Oil comes back to a tractor's hydraulic tank warm and full of air, and up to 76 l/min is drawn off again through the same end wall. This part must keep the returning oil from going straight to the outlet. Inside, the tank is 698 mm long, 251 mm wide and 332 mm high. Measured from the inner face of the front wall, the outlet and the return sit on either side of the middle plane, while the filler and the drain lie on that plane at 664 mm, 52 mm and 46 mm across. The fuel tank takes the same part, which makes 40 a year. The machine pitches and rolls over rough ground.

The way from return to outlet should be as long as the tank allows. A plate on the middle plane, joined to the front wall, sends the oil to the far end and back.

It is 561 mm long, which leaves a passage 137 mm wide at the rear. Filler and drain open into that passage, so both halves fill and empty together. The plate has the full inside height of 332 mm, so oil cannot slip over or under it. It also halves the width in which the liquid can slosh.

The tank holds about 58 l, so at 76 l/min the oil has up to 46 s to shed its air.

I use 3.04 mm S235, cut by laser as a plain rectangle with no bends or holes, and weld it to the tank. It stays unpainted, since paint could flake into the oil.

The model, in CadQuery:

```python
"""Tank baffle."""

import cadquery as cq

SHEET = 3.04
TANK_FRONT = -310
TANK_HEIGHT = 335
TANK_BAFFLE_END = 262

TANK_INSET = 8
TANK_BAFFLE = TANK_BAFFLE_END - (TANK_FRONT + TANK_INSET + SHEET)


def make_tank_baffle():
    """Stands lengthwise between return and suction, so that the oil goes round the tank and sheds its air.

    It is drawn flat about its own middle: X points to the rear of the tank, and Y points up once it stands there.
    """
    return cq.Workplane("XY").box(TANK_BAFFLE, TANK_HEIGHT - SHEET, SHEET)


result = make_tank_baffle()
```
